A binocular microscope's eyepieces swing on two hollow pivots to suit the user's eye spacing, and light passes up through each. Design the pivot. Heights count from the head's painted face.

- Head: a 5 mm thick aluminium wall with an M16 x 0.5 thread and a recess 25 mm wide and 0.7 mm deep.
- Swinging housing: aluminium, with a 15.5 mm bore from 0.5 to 9.5 mm. It must not rub on the head's paint.
- Above it: a shim and a wave spring up to 10.75 mm, then an M15 x 0.5 nut 3 mm high.
- Ceiling: a prism at 14.8 mm.
- Light: at least 12 mm clear, with no bright walls.
- Load: the spring's 185 N along the axis. A 300 g camera 73 mm ahead adds 2.9 x 73 = 210 N mm of tilt.
- Motion: 40.5°, by hand, indoors.
- Yearly need: 20,000.

The pivot is a bearing, a clamp and a light tunnel at once. Turned brass suits this: it runs on the aluminium housing without galling and takes fine threads. Journal, land and bore are cut in one chucking, so the housing turns square to the light.

A 25 mm land fills the head's recess and stands 0.5 mm proud, which keeps the housing off the paint. Its width also steadies the eyepiece. The spring resists tilting with 185 x 12.5 = 2,300 N mm, about eleven times what the camera adds.

The journal is 15.47 mm wide, which leaves 0.03 mm of play. It continues past the housing's bore, so it also guides the shim and the lower half of the spring.

The bore is 12.5 mm and matt black. The thinnest wall, 0.9 mm, is at the relief below the nut's thread. There the spring causes only 185 / 38 mm² = 5 MPa.

Two 2 mm holes in the land take a pin key for screwing the pivot into the head.

The model, in build123d:

```python
"""Pivot."""

from build123d import *

SIDES = (1, -1)  # right, left
DOWN = (Align.CENTER, Align.CENTER, Align.MAX)
FINER = 0.5
FACET_T = 5
PIVOT_M = 16
PIVOT_D = 15.5
PIVOT_BORE = 12.5
LAND_D = 25
LAND_SINK = 0.7
BOSS_Z = 9.5
SHIM_T = 0.3
PIVOT_WAVE = 0.95
NUT_M = 15
NUT_H = 3
HOUSING = [(0.5, (4, 9.8), 25.9, 12.6, 14, 13, 19.5), (48, (3.2, 9.6), 27.7, 14.3, 8, 14, 19.5)]
LAND_Z = HOUSING[0][0]


def profile(*points):
    """A lathe profile of (r, z); a third number breaks that corner by so much."""
    out = []
    for before, p, after in zip((points[-1], *points), points, (*points[1:], points[0])):
        here = Vector(*p[:2])
        out += [tuple(here + (Vector(*q[:2]) - here).normalized() * p[2])[:2] for q in (before, after)] if len(p) > 2 else [p]
    return out


def spigot(d, pitch, length):
    """A male thread that hangs below z = 0, with its chamfer and its relief."""
    root = d / 2 - 0.7 * pitch
    return [(root, -length), (d / 2, 0.7 * pitch - length), (d / 2, -2 * pitch), (root, -2 * pitch), (root, 0)]


NUT_Z = BOSS_Z + SHIM_T + PIVOT_WAVE
PIVOT_TOP = NUT_Z + NUT_H
PIVOT = profile((PIVOT_BORE / 2, -FACET_T), *[(r, z - LAND_SINK) for r, z in spigot(PIVOT_M, FINER, FACET_T - LAND_SINK)], (LAND_D / 2 - 0.02, -LAND_SINK),
                (LAND_D / 2 - 0.02, LAND_Z), (PIVOT_D / 2 - 0.015, LAND_Z), (PIVOT_D / 2 - 0.015, NUT_Z - 0.5),
                *[(r, NUT_Z - 0.5 - z) for r, z in spigot(NUT_M, FINER, NUT_H + 0.5)[::-1]], (PIVOT_BORE / 2, PIVOT_TOP))
PIVOT_HOLES = [(s * 10, 0) for s in SIDES]


def turn(points, mode=Mode.ADD):
    """Revolves a profile of (r, z) in the part in hand."""
    with BuildSketch(Plane.XZ) as section:
        Polygon(*points, align=None)
    revolve(section.sketch, Axis.Z, mode=mode)


def through(places, d, depth):
    with Locations(*places):
        Cylinder(d / 2, depth, align=DOWN, mode=Mode.SUBTRACT)


def above(points, z):
    return [Pos(x, y, z) for x, y in points]


with BuildPart() as pivot:
    turn(PIVOT)
    through(above(PIVOT_HOLES, LAND_Z), 2, LAND_Z + LAND_SINK)

result = pivot.part
```
